A robot's tool flange turns in front of a small greased reducer. The cap between them keeps grease in and dust out. Datum: the front face of the reducer's case, z = 0, with z toward the tool.

- The case is 98 mm across, with a spigot 70 mm wide and 2 high. Eight M4 screws on an 88 mm circle clamp cap and case together, and a 4 mm dowel at 44 mm radius, midway between two screws, clocks them.
- The turning output is 54 mm wide up to z = 8. From there a 50 mm shank runs to the flange's back at z = 36; the flange is 68 mm across.
- A 50 × 58 × 4 shaft seal runs on the shank.
- To mark zero, a 4 mm pin lies along the axis in a notch of the flange whose floor is at 30.5 mm radius; the cap needs a matching one, 45° clockwise from the dowel as seen from the tool.
- No load but knocks. Light, 300 a year.

Everything is round about one axis, so the cap is turned from aluminium bar, light at the far end of an arm. A flange of 98 mm, 8 thick, takes the M4 screws and the dowel, and a 70 mm recess centres it on the case's spigot, so the seal runs true to the shank.

In front is a neck of 65 mm that ends at z = 35, 1 mm short of the turning flange. Its 56 mm bore clears the output by 1 mm all round. The seal's seat is 58 mm wide and 4 deep at the very front, where the seal can be pressed in after the cap is screwed on.

The neck's size follows from the zero notch: 2 mm deep from the outside, it leaves 1.5 mm of wall over the seal. The notch is 10 mm long, enough to lay a pin in. The cap is painted, but its back, the recess, the seal's seat, the dowel's hole and the notch stay bare, as a coat of paint would spoil their fits. A thin film of flange sealant goes between its back and the case, or grease would creep out between the two plain faces.

The part in build123d (millimetres):

```python
"""Nose cap. z points toward the tool; the front face of the reducer's case, the brief's datum, lies at z = 78 here."""

import math
from typing import NamedTuple
from build123d import *

SCREWS = {
    3: (0.5, 3.4, 6.5, 5.5, 2.5), 4: (0.7, 4.5, 8, 7, 3), 5: (0.8, 5.5, 10, 8.5, 4), 6: (1, 6.6, 11, 10, 5),
    8: (1.25, 9, 14, 13, 6), 10: (1.5, 11, 17.5, 16, 8), 12: (1.75, 13.5, 20, 18, 10), 16: (2, 17.5, 26, 24, 14),
}
DRILL_POINT, TWIST_POINT = 140, 118
REAM_STOCK, REAM_RUN = 0.2, 0.6


class Bore(NamedTuple):
    """A round seat about the z of `at`, from its mouth at `top` down to `floor`, with a lead-in chamfer."""
    at: Plane
    d: float
    top: float
    floor: float
    lead: float = 1


class Flat(NamedTuple):
    """A face on `at`: within `corners`, all that stands up to `stock` above it is milled away."""
    at: Plane
    corners: list
    stock: float


class Groove(NamedTuple):
    """A groove in the face `at` for an O-ring of this bore."""
    at: Plane
    bore: float


class Holes(NamedTuple):
    """Holes at `spots` of `at`, along its -z. kind: drill, tap, ream, sink for a flat floor, or way for a long twist drill.
    fine: the pitch of a thread that isn't coarse."""
    at: Plane
    spots: list
    d: float
    depth: float
    kind: str = "drill"
    through: bool = False
    fine: float = 0

    def on(self, frame):
        return self._replace(at=Plane(Location(frame) * self.at.location))

    @property
    def pitch(self):
        return self.fine or SCREWS.get(self.d, (0,))[0]

    @property
    def pilot(self):
        """The drill that goes first: its diameter and depth."""
        less, deeper = {"tap": (self.pitch, 3 * self.pitch), "ream": (REAM_STOCK, REAM_RUN)}.get(self.kind, (0, 0))
        return round(self.d - less + 0.001, 1) if less else self.d, self.depth + (0 if self.through else deeper)


class Bolts(NamedTuple):
    """Screws at `spots` of the joint face `at`. Their heads bear `grip` above it, in counterbores `sunk` deep.
    wall: the thickness of the tapped piece, where the thread runs right through it."""
    at: Plane
    spots: list
    size: int
    length: float
    grip: float
    sunk: float = 0
    wall: float = 0

    def on(self, frame):
        return self._replace(at=Plane(Location(frame) * self.at.location))

    @property
    def tapped(self):
        depth = self.wall or math.ceil(self.length - self.grip + 1.5 * SCREWS[self.size][0])
        return Holes(self.at, self.spots, self.size, depth, "tap", bool(self.wall))

    @property
    def cleared(self):
        return Holes(self.at.offset(self.grip + self.sunk), self.spots, SCREWS[self.size][1], self.grip + self.sunk, through=True)

    @property
    def sinks(self):
        return Holes(self.at.offset(self.grip + self.sunk), self.spots, SCREWS[self.size][2], self.sunk, "sink")

    @property
    def places(self):
        return [self.at.location * Pos(x, y, self.grip) for x, y in self.spots]


class Dowel(NamedTuple):
    """A pin at `spot` of the joint face `at`, half in the piece below it and half in the piece above.
    toward: the spot at which a pilot or a round pin centres the joint. Then it is a diamond pin, relieved that way, and only clocks the pieces."""
    at: Plane
    spot: tuple
    d: float
    length: float
    toward: tuple = ()

    def on(self, frame):
        return self._replace(at=Plane(Location(frame) * self.at.location))

    @property
    def below(self):
        return Holes(self.at, [self.spot], self.d, self.length / 2, "ream")

    @property
    def above(self):
        return Holes(flipped(self.at), [(self.spot[0], -self.spot[1])], self.d, self.length / 2 + 1, "ream")

    @property
    def through(self):
        """The hole in a piece that the pin passes right through."""
        return Holes(self.at.offset(self.length / 2), [self.spot], self.d, self.length, "ream", True)

    @property
    def place(self):
        dx, dy = (a - b for a, b in zip(self.toward or self.spot, self.spot))
        return self.at.location * Pos(*self.spot, -self.length / 2) * Rot(0, 0, math.degrees(math.atan2(dy, dx)))


class Reducer(NamedTuple):
    """A bought reducer. Its case is bolted on z = 0 and its output faces +z.
    shares: those of the case and the input in its mass. case, output, input: where each begins, then its steps as (diameter, end)."""
    name: str
    kg: float
    shares: tuple
    case: tuple
    output: tuple
    input: tuple
    bore: float = 0

    @property
    def face(self):
        return self.output[-1][1]

    @property
    def output_d(self):
        return self.output[-1][0]

    @property
    def spigot(self):
        return self.case[1][0]


def polar(radius, angle):
    return radius * math.cos(math.radians(angle)), radius * math.sin(math.radians(angle))


def circle(pcd, count, start=0):
    return [polar(pcd / 2, start + 360 * k / count) for k in range(count)]


def frame(x0, x1, y0, y1, radius=0):
    return [(x0, y0, radius), (x1, y0, radius), (x1, y1, radius), (x0, y1, radius)]


def oblong(width, height, radius=0, x=0, y=0):
    return frame(x - width / 2, x + width / 2, y - height / 2, y + height / 2, radius)


def turn(corners, angle):
    c, s = polar(1, angle)
    return [(x * c - y * s, x * s + y * c, *rest) for x, y, *rest in corners]


def up(z, x=0, y=0):
    return Plane((x, y, z), (1, 0, 0), (0, 0, 1))


def flipped(plane):
    return Plane(plane.origin, plane.x_dir, -plane.z_dir)


NOSE_D = 98
NOSE_FACE = 66
CAP_D = 65
CAP_END = 113
CORD_CHAMFER = 2.7
CORD_SUNK = 1.5
REDUCER_6 = Reducer("strain wave reducer size 20, ratio 50", 1, (0.58, 0.07), (-21, (70, 0), (NOSE_D, 12), (70, 14)), (-8, (60, 6), (54, 20)),
                    (-50, (12, -32), (18, -14), (30, -9), (18, 4)))
SEAT_6 = up(NOSE_FACE)
CASE_BOLTS_6 = Bolts(up(0), circle(88, 8, 22.5), 4, 30, 20)
NOSE_DOWEL = Dowel(up(6), (-44, 0), 4, 28)  # through the case, into the cap and the piece behind the case
CAP_START, CAP_FLANGE_END, CAP_BORE, CAP_SEAL = NOSE_FACE + 12, NOSE_FACE + CASE_BOLTS_6.grip, 56, (50, 58, 4)
CAP_HOLES = Holes(up(CAP_FLANGE_END), CASE_BOLTS_6.spots, SCREWS[CASE_BOLTS_6.size][1], CAP_FLANGE_END - CAP_START, through=True)
NOTCH_W, NOTCH_ROOT, NOTCH_ANGLE, CAP_NOTCH = 4, 30.5, 135, 10


def segments(corners):
    """A closed outline through (x, y) or (x, y, radius), as lines (a, b) and arcs (a, middle, b)."""
    points, bends = [Vector(c[0], c[1]) for c in corners], []
    for k, p in enumerate(points):
        radius = corners[k][2] if len(corners[k]) > 2 else 0
        if not radius:
            bends.append((p,))
            continue
        a, b = (points[k - 1] - p).normalized(), (points[(k + 1) % len(points)] - p).normalized()
        half = math.acos(max(-1, min(1, a.dot(b)))) / 2
        leg = radius / math.tan(half)
        bends.append((p + a * leg, p + (a + b).normalized() * (radius / math.sin(half) - radius), p + b * leg))
    out = []
    for bend, following in zip(bends, bends[1:] + bends[:1]):
        out += [bend] * (len(bend) > 1) + [(bend[-1], following[0])] * ((bend[-1] - following[0]).length > 1e-6)
    return out


def outline(corners, at=Plane.XY):
    edges = [(Edge.make_line if len(s) == 2 else Edge.make_three_point_arc)(*s) for s in segments(corners)]
    return at * Face(Wire(edges))


def prism(corners, z0, z1, at=Plane.XY, draft=0, mode=Mode.ADD):
    """An outline extruded from z0 to z1; with draft it narrows toward z1."""
    base = at.offset(z0) if z1 > z0 else flipped(at.offset(z0))
    corners = corners if z1 > z0 else [(x, -y, *rest) for x, y, *rest in corners]
    if sum(a[0] * b[1] - b[0] * a[1] for a, b in zip(corners, corners[1:] + corners[:1])) < 0:
        corners = corners[::-1]
    return extrude(outline(corners, base), abs(z1 - z0), base.z_dir, taper=draft, mode=mode)


def turned(profile, at=Plane.XY, mode=Mode.ADD):
    """A profile of (radius, z) or (radius, z, corner radius), revolved about the z of `at`."""
    return revolve(outline(profile, Plane(at.origin, at.x_dir, -at.y_dir)), Axis(at.origin, at.z_dir), mode=mode)


def ring(inner, outer, z0, z1, at=Plane.XY, mode=Mode.ADD):
    return turned(frame(inner / 2, outer / 2, z0, z1), at, mode)


def cutters(f):
    """The solids that a machined feature takes away."""
    if isinstance(f, Bolts):
        return cutters(f.cleared) + (cutters(f.sinks) if f.sunk else [])
    if isinstance(f, Flat):
        return [prism(f.corners, 0, f.stock, f.at, mode=Mode.PRIVATE)]
    if isinstance(f, Groove):
        return [ring(f.bore, f.bore + 2 * CORD_CHAMFER, -CORD_SUNK, 0, f.at, Mode.PRIVATE)]
    if isinstance(f, Bore):
        r = f.d / 2
        mouth = [(r, f.top - f.lead), (r + f.lead, f.top)] if f.lead else [(r, f.top)]
        return [turned([(0, f.floor), (r, f.floor), *mouth, (0, f.top)], f.at, Mode.PRIVATE)]
    d, depth = f.pilot
    floor = [(0, -f.depth)]
    if not f.through and f.kind != "sink":
        floor = [(d / 2, -f.depth), (d / 2, -depth)] * (d < f.d) + [(0, -depth - d / 2 / math.tan(math.radians((TWIST_POINT if f.kind == "way" else DRILL_POINT) / 2)))]
    tool = turned([(0, 0), (f.d / 2, 0), (f.d / 2, -f.depth), *floor], mode=Mode.PRIVATE)
    return [f.at.location * Pos(x, y) * tool for x, y in f.spots]


def cut(*features):
    """Takes machined features off the part that is being built."""
    add([tool for feature in features for tool in cutters(feature)], mode=Mode.SUBTRACT)


def broken(profile, lead=0.5):
    """A profile with a chamfer at each corner that carries a third number: its size, or True for `lead`."""
    out = []
    for k, (r, z, *size) in enumerate(profile):
        p = Vector(r, z)
        ways = [(Vector(*profile[j % len(profile)][:2]) - p).normalized() * (lead if size[0] is True else size[0]) for j in (k - 1, k + 1)] if size else [Vector()]
        out += [((p + way).X, (p + way).Y) for way in ways]
    return out


def zero_notch(z0, z1):
    prism(turn(oblong(3 * NOTCH_W, NOTCH_W, NOTCH_W / 2, NOTCH_ROOT + 1.5 * NOTCH_W), NOTCH_ANGLE), z0, z1, mode=Mode.SUBTRACT)


def cap_profile():
    pilot, depth = REDUCER_6.case[-1][0] / 2, NOSE_FACE + REDUCER_6.case[-1][1] + 0.5
    seal = CAP_END - CAP_SEAL[2]
    return broken([(CAP_BORE / 2, depth), (pilot, depth), (pilot, CAP_START, True), (NOSE_D / 2, CAP_START), (NOSE_D / 2, CAP_FLANGE_END, True), (CAP_D / 2, CAP_FLANGE_END),
                   (CAP_D / 2, CAP_END, 1), (CAP_SEAL[1] / 2, CAP_END, True), (CAP_SEAL[1] / 2, seal), (CAP_BORE / 2, seal)])


with BuildPart() as part:
    turned(cap_profile())
    cut(CAP_HOLES, NOSE_DOWEL.on(SEAT_6).through)
    zero_notch(CAP_END - CAP_NOTCH, CAP_END)

result = part.part
```
